The front of a 300 kg line marking robot rests on a rocking castor beam. This part hangs the beam's pivot from the chassis. The datum is midway between the chassis rails, at their mid-height.
- Rails: two 40 mm square steel tubes running fore and aft, inner faces 230 mm either side of the datum
- Pivot: two 8 mm steel plates join the part's front and rear faces and hold a pin 59 mm below the datum. The beam's hub between the plates is 59 mm long and needs 1 mm of play.
- Room: cables cross 28 mm above the datum; the rocking beam rises to 22 mm below it near the rails
- Load at the pin: 3 kN upward, 1.5 kN fore and aft
- Used outdoors, in rain and road spray
- 40 a year

The hub and its play put the two plates 60 mm apart, and the rails are 40 mm high. A stock 60 × 40 × 2.5 tube in S235, laid flat, gives both sizes without machining: its faces space the plates, and its top and bottom run flush with the rails. It stays clear of the cables and leaves 2 mm over the beam.

Taken as simply supported over 460 mm, 3 kN gives 345 N m and 58 MPa. The fore and aft push adds about 23 MPa. The pin hangs below the tube, so that push also twists it, which a closed section takes easily.

The tube is sawn square to 460 mm and welded between the rails. The welds close both ends, so a 6 mm vent is drilled in the underside, 115 mm from the middle, where the bending moment is half. Powder coat follows on the finished frame.

The part in build123d (millimetres):

```python
"""Pivot tube."""

from collections import namedtuple
from build123d import *

Tube = namedtuple("Tube", "w h wall r")
RAIL = Tube(40, 40, 2.5, 4)
PIVOT_TUBE = Tube(60, 40, 2.5, 4)
RAIL_Y = 250
RAIL_IN = RAIL_Y - RAIL.w / 2
UP = (Align.CENTER, Align.CENTER, Align.MIN)
CUT = Mode.SUBTRACT
Z = Vector(0, 0, 1)


def facing(point, way, across=None):
    """A place whose z axis points along way."""
    return Location(Plane(point, x_dir=across, z_dir=way))


def boss(points, way, d, length, mode=Mode.ADD):
    with Locations(*[facing(point, way) for point in points]):
        Cylinder(d / 2, length, align=UP, mode=mode)


def holes(points, way, d, depth):
    boss(points, way, d, depth, CUT)


def slab(w, h, r, zs, plane=Plane.XY, at=(0, 0), mode=Mode.ADD):
    """A rounded rectangle on a plane, from one height to another."""
    with BuildSketch(plane.offset(zs[0])) as outline:
        with Locations(at):
            RectangleRounded(w, h, r)
    extrude(outline.sketch, zs[1] - zs[0], dir=plane.z_dir, mode=mode)


def tubing(tube, ends, plane=Plane.YZ):
    """A length of rectangular tube, along x unless another plane is given."""
    slab(tube.w, tube.h, tube.r, ends, plane)
    slab(tube.w - 2 * tube.wall, tube.h - 2 * tube.wall, tube.r - tube.wall, ends, plane, mode=CUT)


with BuildPart() as tube:
    tubing(PIVOT_TUBE, (-RAIL_IN, RAIL_IN))
    holes([(RAIL_IN / 2, 0, -PIVOT_TUBE.h / 2)], Z, 6, PIVOT_TUBE.h / 2)  # vent

result = tube.part
```
